- Sliding shelf for a keyboard and mouse under a desk riser's top; they need 540 x 250 mm of flat surface.
- Datums: the centre plane and the rear ends of two steel hangers.
- The hangers' inner faces are at ±305 mm. Their flanges lie under the shelf, reach in to ±269 mm and run 130 mm forward from the datum.
- M5 countersunk screws, heads 11.2 mm across, go down into the flanges at ±284 mm, 15 and 115 mm from the datum.
- A plastic edge strip 1.5 mm thick goes all round.
- Pushed in, the shelf may reach 316 mm forward of the datum before it stands out past the top's front corners.
- Load 20 N, and 1.5 times that without damage.
- 20,000 a year, in offices.

The shelf is a flat board with a light load, so 12 mm MDF is enough: 20 N at the middle bends it about 0.6 mm between the screws.

It is routed to 606 x 307 mm. With the edge strip it measures 609 x 310 mm, which leaves 0.5 mm to each hanger and stops 6 mm short of the limit at the front.

The front corners have a large radius, 35 mm over the strip, and the rear ones 8 mm, so the strip can be wound round without a joint at each corner. Four 5.5 mm holes are countersunk to 11.4 mm, which puts the screw heads just below the surface, where a mouse or keyboard does not catch on them. Paint closes the faces.

The part in CadQuery (millimetres):

```python
"""Tray. x runs forward, with the hangers' rear ends at x = 354; y = 0 is the centre plane and z = 0 the underside."""

import cadquery as cq

TUBE_W = 15
RAIL_W = 25
RAIL_Y = 369.5
GAP = 5  # between an arm and its rail
BOARD_T = 12
BAND_T = 1.5
SINK_D = 11.4
SLIDE_DEEP = 10
HANGER_X = 419
HANGER_T = 2
TRAY_BACK = 354
TRAY_D = 310
TRAY_R = 35
TRAY_SCREW_PITCH, TRAY_SCREW_Y = 100, 284
SIDES = (-1, 1)
RAIL_IN = RAIL_Y - RAIL_W / 2
ARM_Y = RAIL_IN - GAP - TUBE_W / 2
ARM_IN = ARM_Y - TUBE_W / 2
UPPER_OUT = ARM_IN - GAP
UPPER_IN = UPPER_OUT - TUBE_W
HANGER_Y = UPPER_IN - SLIDE_DEEP
TRAY_W = 2 * (HANGER_Y - HANGER_T) - 1
TRAY_SCREWS = [(HANGER_X + e * TRAY_SCREW_PITCH / 2, s * TRAY_SCREW_Y) for s in SIDES for e in SIDES]

result = (
    cq.Workplane("XY")
    .center(TRAY_BACK + TRAY_D / 2, 0)
    .rect(TRAY_D - 2 * BAND_T, TRAY_W - 2 * BAND_T)
    .extrude(BOARD_T)
    .edges("|Z and >X")
    .fillet(TRAY_R - BAND_T)
    .edges("|Z and <X")
    .fillet(8 - BAND_T)
    .faces(">Z")
    .workplane(origin=(0, 0, BOARD_T))
    .pushPoints(TRAY_SCREWS)
    .cskHole(5.5, SINK_D, 90)
)
```
